We need the wall behind the front castor of a floor-cleaning robot, 300 a year. It joins nose, chassis and side frames, and closes the back of a sensor slot. Datum: centre line, floor, and the wall's front face, with y rearward.

- Chassis: underside at z = 205.
- Nose plate: 6.35 thick, underside at z = 100, butts on the front face.
- Side frames: front edges at y = 64, outer faces at x = ±291.
- Two ribs, 6.35 thick, stand on the back at x = ±33, from z = 100 up to the chassis.
- Castor: swivels 40 ahead of the wall with a trail of 26, below z = 100, and sweeps a radius of 66. It puts up to 1,000 N into the nose plate.
- Two 3 mm sensor leads pass at x = ±203, z = 92, and run up behind the wall. The screws of their clips sit at x = ±194, z = 174.
- Sensor slot: open from z = 122 to 188. Above it a cover comes close round both corners of the wall.

The body's hem is at z = 58. Floor water splashes here.

The wall has to reach from the middle of the nose back to both side frames, so I bend it from one 3.04 mm mild steel blank. It runs flat to x = ±272. Two bends at each corner, 45 and about 40 degrees, with a short facet between them, then lead it back to the side frames' edges.

In reverse the castor's wheel runs up to 66 mm ahead of the wall, where its 1,000 N give 66 N m. The two ribs behind take that bending, so the wall itself can stay thin.

The castor's sweep is 53 mm to each side where it crosses the wall. An opening 144 wide below z = 100 leaves 19 mm. Beside it the wall goes down to the hem.

Between the ribs the wall is whole, and closes the back of the slot. Nothing has to pass there, and an opening 64 wide and 30 high would let splashes into the slot and take 2 mm of the wall from under each rib.

Tabs at x = ±150 enter the chassis, and slots take the tabs of nose plate and ribs, so the parts find their places before welding. Holes of 7 take a grommet for each lead, and holes of 4.5 an M4 screw for its clip. Powder coat follows after welding, against the splashes.

CAD program (OpenSCAD, mm):

```openscad
// Bulkhead.

$fn = 96;

WALL = 3;  // formed covers
T3 = 3.04;
T5 = 4.76;
T6 = 6.35;
CLEAR_4 = 4.5;  // clearance hole by screw
FRONT = -515;  // plan at the knee
HALF = 294;
CORNER = 140;
FLARE = 1.7;
HEM = 58;  // lower edge of the body
SLOT_Z = [122, 188];
SLOT_WALL = -436;
SLOT_HALF = 285;
SLOT_FACET = 13;
SLOT_SCREW = [194, 174];  // x and z of the two screws in the slot's back wall
NOSE_Z = 100;
CHASSIS_Z = 205;
FRAME_OFF = -WALL - 0.1;  // leaves room for the powder coat
FRAME_FRONT = -372;
TAB_W = 12;
TAB_PLAY = 0.3;
TAB_SINK = 0.5;
TABS_ACROSS = [150, -150];
DECK_HANGER_TAB = [-416, 115];
POST_X = 30;
FRONT_CLIFF = [203, -480];
CLIFF_LEAD_Z = 92;
CLIFF_HOLE = 7;
SIDES = [1, -1];
BEND_STEPS = 12;

// A half outline and its mirror image.
function both(points) = concat(
    points,
    [for (k = [len(points) - 1 : -1 : 0]) [-points[k][0], points[k][1]]]
);

// The flat length of a bend whose inner radius is one thickness.
function allowance(t, angle) = angle * PI / 180 * 1.38 * t;

// How much shorter the flat is than both legs, measured on its underside.
function deduction(t, angle) = 4 * t * tan(angle / 2) - allowance(t, angle);

// The x of the left side at y, below the knee, off outside the body.
function side_x(y, off = 0) =
    HALF - CORNER + (CORNER + off + (y - FRONT - CORNER) * sin(FLARE)) / cos(FLARE);

POST_MIDDLE = POST_X + T6 / 2;

// The back wall of the lidar slot, with a facet at each corner; y runs downward
// from the floor, and z rearward from the front face.
// The constants count y from 436 behind that face.
out = side_x(FRAME_FRONT, FRAME_OFF) - SLOT_HALF;
back = FRAME_FRONT - SLOT_WALL;
angle = round(10 * acos(out / norm([out, back]))) / 10;
short = SLOT_FACET / (sin(angle) - cos(angle));

// Bend middles and edge of the flat pattern
first = SLOT_HALF - SLOT_FACET - deduction(T3, 45) / 2;
second = first + sqrt(2) * short * sin(angle)
    - (deduction(T3, 45) + deduction(T3, angle - 45)) / 2;
end = second + norm([out, back]) - short - deduction(T3, angle - 45) / 2 - 0.3;

// Straight lengths between and beyond the bends
facet = second - first - (allowance(T3, 45) + allowance(T3, angle - 45)) / 2;
leg = end - second - allowance(T3, angle - 45) / 2;

// Bend axes in x and z, and the leg's end at the same distance from the sheet
axis_1 = [first - allowance(T3, 45) / 2, 2 * T3];
axis_2 = axis_1 + facet * [cos(45), sin(45)];
tip = axis_2 + leg * [cos(angle), sin(angle)];

// The folded sheet in x and z.
module section() {
    stations = concat(
        [for (k = [0 : BEND_STEPS]) [axis_1, 45 * k / BEND_STEPS]],
        [for (k = [0 : BEND_STEPS]) [axis_2, 45 + (angle - 45) * k / BEND_STEPS]],
        [[tip, angle]]
    );
    underside = [for (s = stations) s[0] + 2 * T3 * [sin(s[1]), -cos(s[1])]];
    inside = [for (k = [len(stations) - 1 : -1 : 0])
        stations[k][0] + T3 * [sin(stations[k][1]), -cos(stations[k][1])]];
    polygon(both(concat(underside, inside)));
}

module rounded(size, r) {
    offset(r = r) offset(delta = -r) square(size);
}

// A tab that points along -y from its root and enters thickness t.
module tab(t) {
    rotate(180)
        polygon(both([
            [TAB_W / 2, -2],
            [TAB_W / 2, t - TAB_SINK - 0.8],
            [TAB_W / 2 - 0.8, t - TAB_SINK]
        ]));
}

// The opening for a tab of thickness t.
module slot(t) {
    square([TAB_W + TAB_PLAY, t + TAB_PLAY], center = true);
}

module openings() {
    // Nose
    translate([-72, -NOSE_Z]) rounded([144, NOSE_Z - HEM + 20], 6);

    // Lower corners, across the folded ends
    for (s = SIDES)
        mirror([s < 0 ? 1 : 0, 0])
            translate([258, -CHASSIS_Z - 20])
                rounded([60, CHASSIS_Z + 20 + 1 - SLOT_Z[1]], 3);

    // Seats
    for (x = TABS_ACROSS)
        translate([x, -NOSE_Z - T6 / 2]) slot(T6);
    for (s = SIDES) {
        translate([s * POST_MIDDLE, -DECK_HANGER_TAB[1]]) rotate(90) slot(T6);

        // Holes
        translate([s * SLOT_SCREW[0], -SLOT_SCREW[1]]) circle(d = CLEAR_4);
        translate([s * FRONT_CLIFF[0], -CLIFF_LEAD_Z]) circle(d = CLIFF_HOLE);
    }
}

module bulkhead() {
    difference() {
        translate([0, -HEM, 0])
            rotate([90, 0, 0])
                linear_extrude(CHASSIS_Z - HEM) section();
        translate([0, 0, -1])
            linear_extrude(back + 10) openings();
    }
    linear_extrude(T3)
        for (x = TABS_ACROSS)
            translate([x, -CHASSIS_Z]) tab(T5);
}

bulkhead();
```
